This case holds the cells of a 0.37 kg removable battery worn behind the waist, in rain and dust; 10,000 are needed a year. From the middle of its outer back face, four cells of 21.2 x 70.5 mm lie in two rows of two, with axes 15.6 mm below and 6 mm above; a charging port of 9.4 x 3.6 mm comes through the back 30 mm to the right and 22.5 mm up, with its board above the cells; two hanging clips sit on top, 66 mm to each side and 28.8 mm up, with M3 screws, sealed by a patch of thread lock, 14.3 mm forward; and a lid closes the front 24 mm forward, with two guide sockets that reach 11.1 mm into the case, 77 mm to each side and 8 mm down. A fixed bar below, 2.5 mm thick from front to back, must hold the pack until a finger frees it: its top is 33.4 mm down, its front face 24 mm forward, and the opening ahead of it 16 mm wide.

Lithium cells call for a flame-rated plastic, and the details call for a mould: PC-ABS V0, 1.8 mm thick, drawn off the open front with 1 degree of draft. The rim is 180 x 58 mm. Two cells take 141 mm of the length; the rest is for tabs, leads and the lid's guide sockets. Above the upper row about 10 mm stays free for the charging board.

Four ribs, 1.5 mm thick, are hollowed to the cells' shape and hold them 0.5 mm off the floor for bonding. Two thickened pads in the top wall take 4 mm heat-set inserts. Their holes open into the case, so the thread lock on the clips' screws must keep the rain out.

The latch is moulded on below as an arm 14 mm wide, 1.7 thick and 21.5 long. Its square hook overlaps the bar by 1.1 mm. Snapping over the bar lifts the hook that far, and strains the root by 1.5 x 1.7 x 1.1 / 21.5² = 0.6%. A finger has to press behind the bar, about 12.5 mm from the root, and strains it by 3 x 1.7 x 1.1 / (12.5 x (3 x 21.5 - 12.5)) = 0.9%. This plastic bears both repeatedly.

The model, in CadQuery:

```python
"""Battery case. From the middle of its outer back face, x runs to the wearer's left, y up and z forward."""

import math
import cadquery as cq

TILT = 34  # the tube on which the clips hang lies this many degrees above level, backward from the axis of the wearer's hips
REACH = 148  # from the axis of the wearer's hips to that tube
DRAFT = 1
GLUE_GAP = 0.05
LOW_TUBE_Y = REACH * math.cos(math.radians(TILT))
BOX_BACK_Y = 141
LATCH_W = 14
LATCH_T = 1.7
LATCH_GAP = 2.5
LATCH_HOOK = 1.3
LATCH_NOSE = 3.5
PACK_W, PACK_H, PACK_R, PACK_WALL, PACK_DEPTH, PACK_LID_T, PACK_GAP = 180, 58, 6, 1.8, 24, 2, 2
PACK_BACK_Y = BOX_BACK_Y + PACK_GAP + PACK_LID_T + PACK_DEPTH
CELL_D = 21.2
CELL_ROWS = (-15.6, 6)
CRADLES_X = (-55, -16, 16, 55)
USB_AT, USB_SIZE = (-30, 22.5), (9.4, 3.6)  # USB-C receptacle
PACK_CLIP_X = 66
PACK_CLIP_SCREW = 32
INSERT_D, INSERT_L = 4, 4


def rounded_box(size, radius):
    box = cq.Sketch().rect(*size)
    return box.vertices().fillet(radius).reset() if radius else box


def drafted(size, radius, at, z0, z1, draft=DRAFT):
    """A rounded box drawn from z0 to z1, narrowing as it goes; a negative draft widens it."""
    inset = abs(z1 - z0) * math.tan(math.radians(draft))
    near = rounded_box(size, radius)
    far = rounded_box((size[0] - 2 * inset, size[1] - 2 * inset), radius - inset if radius else 0)
    return (
        cq.Workplane("XY", origin=(at[0], at[1], z0))
        .placeSketch(near, far.moved(cq.Location((0, 0, z1 - z0))))
        .loft(ruled=True)
    )


def shell(size, radius, wall, depth):
    """An open box on its floor, full size at the rim."""
    inside = (size[0] - 2 * wall, size[1] - 2 * wall)
    return drafted(size, radius, (0, 0), depth, 0).cut(drafted(inside, radius - wall, (0, 0), depth, wall))


LATCH_Y = -PACK_H / 2 - LATCH_GAP - LATCH_T  # the underside of the battery's latch
CELL_Z = PACK_WALL + 0.5 + CELL_D / 2
PACK_SCREW_Z = PACK_BACK_Y - LOW_TUBE_Y - PACK_CLIP_SCREW


def latch_gap():
    return drafted((LATCH_W + 1, LATCH_GAP), 0, (0, -(PACK_H + LATCH_GAP) / 2), PACK_DEPTH, LATCH_GAP, 0.6)


def latch():
    """A spring arm under the case. Its hook is square behind; a finger presses the arm up with about 12 N to free it."""
    back, top, height = PACK_DEPTH, LATCH_Y + LATCH_T, LATCH_T + LATCH_GAP + PACK_WALL / 2
    arm = drafted((LATCH_W, height), 0, (0, LATCH_Y + height / 2), back, 0, 0.6).cut(latch_gap())
    sections = [
        rounded_box((width, thick), 0).moved(cq.Location((0, y - thick / 2, z)))
        for z, width, y, thick in (
            (back, LATCH_W, top, LATCH_T + LATCH_HOOK),
            (back + LATCH_NOSE, LATCH_W - 2, top - 0.1, 1.2),
        )
    ]
    hook = cq.Workplane("XY").placeSketch(*sections).loft(ruled=True)
    return arm.union(hook)


def battery_case_moulding():
    case = shell((PACK_W, PACK_H), PACK_R, PACK_WALL, PACK_DEPTH).union(latch())
    for x in CRADLES_X:
        cells = (
            cq.Workplane("YZ", origin=(x - 5, 0, 0))
            .pushPoints([(y, CELL_Z) for y in CELL_ROWS])
            .circle(CELL_D / 2 + GLUE_GAP)
            .extrude(10)
        )
        cradle = drafted((1.5, 2 * CELL_D + 4), 0, (x, sum(CELL_ROWS) / 2 - 0.5), PACK_WALL - 0.5, CELL_Z - 4, 0.5)
        case = case.union(cradle.cut(cells))
    for side in (1, -1):  # pads for the clips' inserts
        at = (side * PACK_CLIP_X, PACK_H / 2 - 0.6 - INSERT_L / 2)
        case = case.union(drafted((2 * INSERT_D + 0.6, INSERT_L), 1, at, PACK_WALL - 0.5, PACK_SCREW_Z + INSERT_D))
    return case.cut(drafted(USB_SIZE, 1.6, USB_AT, PACK_WALL, 0, -DRAFT))


insert_holes = (
    cq.Workplane("XZ", origin=(0, PACK_H / 2, 0))
    .pushPoints([(side * PACK_CLIP_X, PACK_SCREW_Z) for side in (1, -1)])
    .circle(INSERT_D / 2)
    .extrude(INSERT_L + 1)
)

result = battery_case_moulding().cut(insert_holes)
```
